The moving end of a robot's wrist joint: it takes torque from the gear and hands it to the next link. Datum: the front face of the output bearing's inner ring, z into the joint.

- Bearing inner ring: bore 40 mm, 10 mm wide, plus a 0.2 mm shim. A disc behind it clamps ring and shim.
- Gear cup and disc: 16 mm bores to be centred up to z = 14.7, with eight M5 screws on a 24 mm circle.
- Next link: bore 58 mm, 11 mm deep, its mouth at z = -6. Eight M4 countersunk screws come in radially at half its depth. A 4 x 12 mm locating pin, half in each piece, stands on its floor 25 mm off the axis.
- A seal lip runs on 58 mm between z = -5 and -2.
- Cables pass through a 9 mm bore.
- Peak torque 120 N·m.
- 450 a year.

Bearing seat, spigot and pilot all need one axis, so this is a turned piece. The gear's eight M5 screws pass 120 N·m by friction, so each needs 120 / (8 × 0.15 × 0.012) = 8.3 kN. I take 7075-T6, whose threads stand that better than a softer aluminium's.

The spigot is 57.96 mm across and runs straight from the link's floor past the seal, so one cut makes both surfaces. Its wall is 8 mm, two diameters of M4 thread.

A 48 mm shoulder locates the bearing. The 40 mm journal is 10.17 mm long, 0.03 less than ring and shim, so the disc clamps the ring and not the flange. A 15.96 mm pilot centres disc and cup.

The web is 13.2 mm thick, and the M5 threads run right through it, which avoids blind holes. The pin's hole is blind, 6 mm deep and 0.02 mm undersize for a press fit.

CAD program (FreeCAD, mm):

```python
"""Small output flange."""

import FreeCAD as App
import Part
from FreeCAD import Vector

FIT = 0.04
DOWEL_PRESS = 0.02
NIP, BEARING_SHIM = 0.03, 0.2  # each ring of an output bearing stands proud of its seat, on a shim chosen to suit its measured width

# z runs from the housing's output face toward the cap, x along the branch
spigot, spigot_l, spigot_bore = 58, 11, 42
radial, dowel = (4, 12), (4, 12)
roller, ring_t = (40, 65, 10), 5
spline_z, cup_depth = 34, 21.3
boss_bore, boss_pcd, boss_screw = 16, 24, (5, 16)
tube_bore = 9

face = ring_t + 1  # the next link begins this far in front of the housing
roller_seat = roller[2] + BEARING_SHIM - NIP
cup_z = spline_z - cup_depth


def ring(pcd, count, z=0):
    """Places on a bolt circle, heads up. They straddle the x axis."""
    start = 180 / count
    return [App.Placement(Vector(), App.Rotation(Vector(0, 0, 1), start + 360 * k / count))
            * App.Placement(Vector(pcd / 2, 0, z), App.Rotation()) for k in range(count)]


def half_section(*corners):
    """Half the section of a turned piece from (diameter, z) or (diameter, z, chamfer)."""
    points, outline = [Vector(c[0] / 2, 0, c[1]) for c in corners], []
    for k, corner in enumerate(corners):
        neighbours = (points[k - 1], points[(k + 1) % len(points)])
        outline += [points[k] + (n - points[k]).normalize() * corner[2] for n in neighbours] if len(corner) > 2 else [points[k]]
    return Part.Face(Part.makePolygon(outline + [outline[0]]))


def drilled(places, d, depth):
    """Drills reaching down from their places."""
    drill = Part.makeCylinder(d / 2, depth, Vector(0, 0, -depth))
    return [drill.transformed(place.toMatrix()) for place in places]


def pointed(mouth, d, depth):
    """A drill with its point, reaching up from the mouth of a blind hole."""
    return Part.makeCylinder(d / 2, depth, mouth).fuse(
        Part.makeCone(d / 2, 0, 0.3 * d, mouth + Vector(0, 0, depth)))


journal, end, nose = roller[0], roller_seat, -face - spigot_l
spigot_d, pilot = spigot - FIT, boss_bore - FIT
flange = half_section(
    (spigot_bore, nose, 0.5), (spigot_d, nose, 0.8), (spigot_d, -1, 0.3), (journal + 8, -1), (journal + 8, 0), (journal, 0), (journal, end, 0.5), (pilot, end),
    (pilot, cup_z + 2, 0.4), (tube_bore, cup_z + 2), (tube_bore, 3 - face, 1), (spigot_bore, 3 - face),
).revolve(Vector(0, 0, 0), Vector(0, 0, 1), 360)

holes = drilled(ring(boss_pcd, 8, end), boss_screw[0], end + face)  # tapped through; thread locker seals them

# Eight places round the spigot, heads outward
outward = App.Placement(Vector(), App.Rotation(Vector(0, 1, 0), 90))
holes += drilled([place * outward for place in ring(spigot, 8, -face - spigot_l / 2)], radial[0], (spigot - spigot_bore) / 2 + 1)

# The pin that clocks the spigot; the floors of its two holes hold it captive
holes.append(pointed(Vector((spigot + spigot_bore) / 4, 0, nose), dowel[0] - DOWEL_PRESS, dowel[1] / 2))

result = flange.cut(holes).removeSplitter()
Part.show(result)
```
